The last gear of a micro servo also carries the customer's arm and turns the position sensor. Datum: underside of its wheel, on the axis.

- Driver: 7 teeth, module 0.4, 25°, at 6.0 mm centres, 3.72 mm over the tips, teeth 0.70 mm thick, up to z 3.7. Its own 10 mm wheel lies below z -0.25. Ours has 23 teeth.
- Sensor shaft, to be gripped without play: 1.3 mm, round to z 1.3, then 1.0 mm across a flat, tip z 3.1. At centre the flat faces straight away from the driver.
- Cover: 5.0 mm bush, 6.8 mm outside, z 3.8 to 5.9; ceiling z 5.0; walls round the wheel, 4.95 mm from the axis at the closest. Two stop ribs, radius 2.95 to 5.4 mm, z 3.8 to 5.0, begin 120° either side of centre, which is straight away from the driver. Stop at ±96°.
- Arm: 20-tooth spline, 4.8 mm over tips, 4.3 mm at roots, end at z 9.0, with a 2 mm screw going 4.2 mm in.

Stall torque 0.157 N·m; axial push 30 N. 0 to 55 °C, 1,000,000 yearly.

Wheel, journal and spline are one acetal moulding, so no joint between them can slip. The wheel's face is 3.7 mm, the full height available, because the teeth see 157 / 4.6 = 34 N at stall.

The journal is 4.92 mm, which leaves 0.08 mm of play in the bush. The neck under the spline's roots, with a 1.7 mm screw hole through it, twists at about 10 MPa.

The shaft's bore is 0.04 mm tight, round first and then D-shaped, so the sensor follows without lash. Its floor lands on the shaft's tip and passes the axial push to it. Between that floor and the screw hole 1.2 mm of solid remains.

The stop lug stands on the wheel at 3.5 to 4.8 mm radius, just outside the bush. It spans 24° to each side, which turns ribs at 120° into stops at 96°. Two nibs under the wheel mark the centre position, and one takes the gate. They sit on the side away from the driver, clear of its wheel at every angle between the stops.

CAD program (build123d, mm):

```python
"""Output gear. z = 0 is the underside of its wheel."""

import math
from collections import namedtuple
from build123d import *

DECK_Z = 16  # the top cover's lower edge; this and every other _Z is a height above the servo's base
TURRET_Z = 26.6
ROOF_T = 0.9
Mesh = namedtuple("Mesh", "module pinion wheel angle thickness pinion_addendum wheel_addendum clearance backlash")
MESH_OUT = Mesh(0.4, 7, 23, 25, 1.8, 1.15, 0.65, 0.15, 0.08)
BORE_LEAD = 0.3
FLOAT = 0.05  # at each thrust face
WHEEL_GAP = 0.25  # between one wheel and the next above it
THRUST_H = 0.1
A_FACE, B_FACE, C_FACE, OUT_FACE = 0.9, 1, 1.9, 3.7
A_Z = DECK_Z + THRUST_H + FLOAT
B_Z = A_Z + A_FACE + WHEEL_GAP
C_Z = B_Z + B_FACE + WHEEL_GAP
OUT_Z = C_Z + C_FACE + WHEEL_GAP
OUT_FLOAT = 0.1
KEY_PRESS = 0.04  # on the potentiometer's shaft, round part and flat
BUSH_D = 5
BUSH_BOSS_D = 6.8  # the bush reaches down from the roof to the wheel
JOURNAL_PLAY = 0.08
JOURNAL_D = BUSH_D - JOURNAL_PLAY
SPLINE_D = 4.8  # the 20-tooth micro servo spline
SPLINE_ROOT_D = 4.3
SPLINE_TEETH = 20
SPLINE_Z = 26.9
SPLINE_TIP_Z = 29.7
SPLINE_LEAD = 0.3
HORN_PILOT_D = 1.7
HORN_PILOT_DEEP = 4.7
LUG_R = 4.8  # the lug above the wheel meets the cover's two stop ribs
LUG_HALF_ANGLE = 24
NIB_R = 3.5  # two nibs under the wheel mark the centre position and take the gate; they stay clear of the driver's wheel
NIB_SIZE = (1, 0.9, 0.8)
NIB_ANGLE = 10
CEILING_Z = TURRET_Z - ROOF_T
POT_SHAFT_D = 1.3
POT_SHAFT_FLAT = 1  # across the flat
POT_SHAFT_TIP_Z = 23.8  # the floor of the output gear's bore stops on it
POT_FLAT_Z = 22  # inside the output gear, so that the full round takes the bending
UP = (Align.CENTER, Align.CENTER, Align.MIN)
DOWN = (Align.CENTER, Align.CENTER, Align.MAX)


def polar(radius, degrees):
    return (radius * math.cos(math.radians(degrees)), radius * math.sin(math.radians(degrees)))


def sector(inner, outer, start, end):
    """A piece of a ring about the origin, between two angles."""
    middle = (start + end) / 2
    with BuildSketch(mode=Mode.PRIVATE) as piece:
        with BuildLine():
            ThreePointArc(*[polar(outer, a) for a in (start, middle, end)])
            Line(polar(outer, end), polar(inner, end))
            ThreePointArc(*[polar(inner, a) for a in (end, middle, start)])
            Line(polar(inner, start), polar(outer, start))
        make_face()
    return piece.sketch


def gear_outline(mesh, teeth, thickness, addendum, dedendum, first):
    """Involute spur teeth; each root is one arc, tangent to both flanks. The middle of one tooth lies at the angle first."""
    alpha = math.radians(mesh.angle)
    pitch_r = mesh.module * teeth / 2
    base_r = pitch_r * math.cos(alpha)
    tip_r, root_r = pitch_r + mesh.module * addendum, pitch_r - mesh.module * dedendum
    step = 360 / teeth

    def roll(radius):
        return math.acos(min(base_r / radius, 1))

    def half_angle(radius):
        return math.degrees((thickness - mesh.backlash / 2) / teeth + (math.tan(alpha) - alpha) - (math.tan(roll(radius)) - roll(radius)))

    def arc_bottom(radius):
        """How deep an arc reaches that leaves the flanks at that radius."""
        gap = math.radians(step / 2 - half_angle(radius))
        return radius * (math.cos(gap) - math.sin(gap) * math.tan(math.pi / 4 - (roll(radius) + gap) / 2))

    foot_r = min((root_r + mesh.module * k / 500 for k in range(500)), key=lambda r: abs(arc_bottom(r) - root_r))
    radii = [foot_r + (tip_r - foot_r) * (k / 5) ** 1.5 for k in range(6)]
    foot, tip = half_angle(foot_r), half_angle(tip_r)
    with BuildSketch(mode=Mode.PRIVATE) as outline:
        with BuildLine(mode=Mode.PRIVATE) as tooth:
            for side in (-1, 1):
                Spline(*[polar(r, side * half_angle(r)) for r in radii])
            ThreePointArc(polar(tip_r, -tip), polar(tip_r, 0), polar(tip_r, tip))
            ThreePointArc(polar(foot_r, foot), polar(root_r, step / 2), polar(foot_r, step - foot))
        make_face([edge.rotate(Axis.Z, first + k * step) for k in range(teeth) for edge in tooth.edges()])
    return outline.sketch


def wheel_outline(mesh, toward):
    """A gap faces its pinion."""
    return gear_outline(mesh, mesh.wheel, math.pi - mesh.thickness, mesh.wheel_addendum, mesh.pinion_addendum + mesh.clearance, toward + 180 / mesh.wheel)


def spline_outline(press=0):
    step = 360 / SPLINE_TEETH
    tip_r, root_r = (SPLINE_D - press) / 2, (SPLINE_ROOT_D - press) / 2
    tooth = [(root_r, -0.4), (tip_r, -0.1), (tip_r, 0.1), (root_r, 0.4)]
    with BuildSketch(mode=Mode.PRIVATE) as outline:
        Polygon(*[polar(r, (k + part) * step) for k in range(SPLINE_TEETH) for r, part in tooth], align=None)
    return outline.sketch


def flatted_shaft(diameter, across, press=0):
    """The section of a shaft with one flat, or of the bore that is pressed on it."""
    with BuildSketch(mode=Mode.PRIVATE) as section:
        Circle((diameter - press) / 2)
        with Locations((across - (diameter + press) / 2, 0)):
            Rectangle(diameter, 2 * diameter, align=(Align.MIN, Align.CENTER), mode=Mode.SUBTRACT)
    return section.sketch


def lead_in(diameter, size, direction=1, mode=Mode.SUBTRACT):
    """Chamfers the mouth of a hole that runs up (1) or down (-1) from the present locations."""
    wide, narrow = diameter / 2 + size / 2, diameter / 2
    if direction > 0:
        Cone(wide, narrow, size, align=UP, mode=mode)
    else:
        Cone(narrow, wide, size, align=DOWN, mode=mode)


lug_top = CEILING_Z - OUT_FLOAT - OUT_Z
neck, tip = SPLINE_Z - OUT_Z, SPLINE_TIP_Z - OUT_Z
with BuildPart() as gear:
    Cylinder(JOURNAL_D / 2, neck, align=UP)
    chamfer(gear.edges().group_by(Axis.Z)[-1], (JOURNAL_D - SPLINE_D) / 3)
    extrude(Plane.XY.offset(neck) * spline_outline(), amount=tip - neck, dir=(0, 0, 1))
    with BuildSketch(Plane.XZ):
        Polygon((SPLINE_D / 2 - SPLINE_LEAD, tip), (SPLINE_D / 2 + SPLINE_LEAD, tip - 2 * SPLINE_LEAD), (SPLINE_D / 2 + SPLINE_LEAD, tip), align=None)
    revolve(axis=Axis.Z, mode=Mode.SUBTRACT)
    extrude(wheel_outline(MESH_OUT, 180), amount=OUT_FACE, dir=(0, 0, 1))
    # stop lug above the wheel, on teeth that never mesh; nibs below
    extrude(sector(BUSH_BOSS_D / 2 + OUT_FLOAT, LUG_R, -LUG_HALF_ANGLE, LUG_HALF_ANGLE), amount=lug_top, dir=(0, 0, 1))
    with PolarLocations(NIB_R, 2, -NIB_ANGLE, 4 * NIB_ANGLE):
        Box(*NIB_SIZE, align=DOWN)
    # bore for the potentiometer's shaft: round, then D-shaped
    Cylinder((POT_SHAFT_D - KEY_PRESS) / 2, POT_FLAT_Z + 2 * FLOAT - OUT_Z, align=UP, mode=Mode.SUBTRACT)
    extrude(flatted_shaft(POT_SHAFT_D, POT_SHAFT_FLAT, KEY_PRESS), amount=POT_SHAFT_TIP_Z - OUT_Z, dir=(0, 0, 1), mode=Mode.SUBTRACT)
    lead_in(POT_SHAFT_D - KEY_PRESS, BORE_LEAD)
    # pilot hole for the horn screw
    with Locations((0, 0, tip)):
        Cylinder(HORN_PILOT_D / 2, HORN_PILOT_DEEP, align=DOWN, mode=Mode.SUBTRACT)
        lead_in(HORN_PILOT_D, BORE_LEAD, -1)

result = gear.part
```
